- First gear of a micro servo's train, on the motor's shaft; 3,000 needed a year.
- Datum: the motor's front face.
- Shaft: 1 mm h6, 3.1 mm long. A bearing nose 4 mm across stands 0.6 mm high around it.
- Mating wheel: 30 teeth, module 0.3, 20 degree pressure angle, 9.33 mm over its tips. Its axis is 5.55 mm away, and its teeth lie from 1.3 to 2.1 mm. Its tooth gaps will be shaped to suit this part.
- From 4.1 mm up, another wheel's rim comes within 0.6 mm of the shaft's axis.
- Duty: up to about 22,000 rpm, 1.1 mN m at stall, greased. It must not slip on the shaft, and there is no room for a screw.

The centre distance settles the tooth count: 2 × 5.55 / 0.3 = 37, less 30, leaves seven. With so few teeth, the wall between root and bore is the difficulty. A standard root, 1.25 modules deep, would leave 0.18 mm. The profile is shifted outward and the root is only 0.75 modules deep, which leaves 0.33 mm.

Brass suits this part. It turns and hobs cleanly at module 0.3, and it holds a press fit on steel. The blank is turned and drilled from rod, then reamed to 0.985 mm for a 1 mm shaft, and the teeth are hobbed true to that bore. A 0.1 mm chamfer at the motor end starts it on the shaft.

At stall the teeth carry only 1.1 / 1.05 = 1 N. The length of 2.2 mm therefore comes from the grip on the shaft. It runs from 0.3 mm above the nose to the shaft's end, and covers the wheel's whole face.

The part in CadQuery (millimetres):

```python
"""Motor pinion. Z runs away from the motor; z = 0 is the pinion's motor end, 0.9 mm in front of the motor's front face."""

import math
import cadquery as cq

STAGES = [(0.3, 7, 30), (0.25, 9, 39), (0.3, 8, 32), (0.45, 7, 19)]
CENTRES = [5.55, 6, 6, 6]  # the last pair stands 0.15 wider than its pitch circles, which thickens its roots
PRESSURE_ANGLE = 20
TEETH = [(1.4, 1.93, 0.55), (1.35, 1.85, 0.5), (1.3, 1.85, 0.55), (1.25, 1.75, 0.95)]
TIP_GAP = 0.2
PINION_ROOT = 0.4
PINION_H = 2.2
PINION_BORE = 0.985
PINION_CHAMFER = 0.1


def polar(radius, degrees):
    return radius * math.cos(math.radians(degrees)), radius * math.sin(math.radians(degrees))


def involute(base, radius):
    """The angle, in radians, by which a flank has turned between its base circle and that radius."""
    angle = math.acos(min(base / radius, 1))
    return math.tan(angle) - angle


def involute_teeth(module, teeth, addendum, dedendum, thickness, root_round, first_tooth):
    """A spur gear's outline. Addendum, dedendum, tooth thickness and the depth of the round root are in modules; below the base circle the flanks run radially."""
    pitch = module * teeth / 2
    base, tip, root = pitch * math.cos(math.radians(PRESSURE_ANGLE)), pitch + addendum * module, pitch - dedendum * module
    half = lambda radius: math.degrees(thickness / teeth + involute(base, pitch) - involute(base, radius))
    foot = root + root_round * module
    start = max(base, foot)
    radii = [start + (tip - start) * (k / 4) ** 1.5 for k in range(5)]
    outline = cq.Workplane("XY").moveTo(*polar(foot, first_tooth - half(foot)))
    for tooth in range(teeth):
        middle = first_tooth + 360 * tooth / teeth
        rising, falling = [[polar(radius, middle + side * half(radius)) for radius in radii] for side in (-1, 1)]
        if foot < base:
            outline = outline.lineTo(*rising[0])
        outline = (
            outline.spline(rising[1:], includeCurrent=True)
            .threePointArc(polar(tip, middle), falling[-1])
            .spline(falling[-2::-1], includeCurrent=True)
        )
        if foot < base:
            outline = outline.lineTo(*polar(foot, middle + half(foot)))
        outline = outline.threePointArc(polar(root, middle + 180 / teeth), polar(foot, middle + 360 / teeth - half(foot)))
    return outline.close()


def pitch_gap(stage):
    """How far the pitch circles of that stage stand apart, in modules."""
    module, pinion, wheel = STAGES[stage]
    return CENTRES[stage] / module - (pinion + wheel) / 2


def pinion_teeth(stage, toward):
    """The pinion of that stage, with a tooth toward its wheel."""
    (module, teeth, _), (addendum, thickness, wheel_addendum) = STAGES[stage], TEETH[stage]
    return involute_teeth(module, teeth, addendum, wheel_addendum + TIP_GAP - pitch_gap(stage), thickness, PINION_ROOT, toward)


pinion = (
    pinion_teeth(0, 180)
    .extrude(PINION_H)
    .faces("<Z")
    .workplane(origin=(0, 0, 0))
    .cskHole(PINION_BORE, PINION_BORE + 2 * PINION_CHAMFER, 90)
)

result = pinion
```
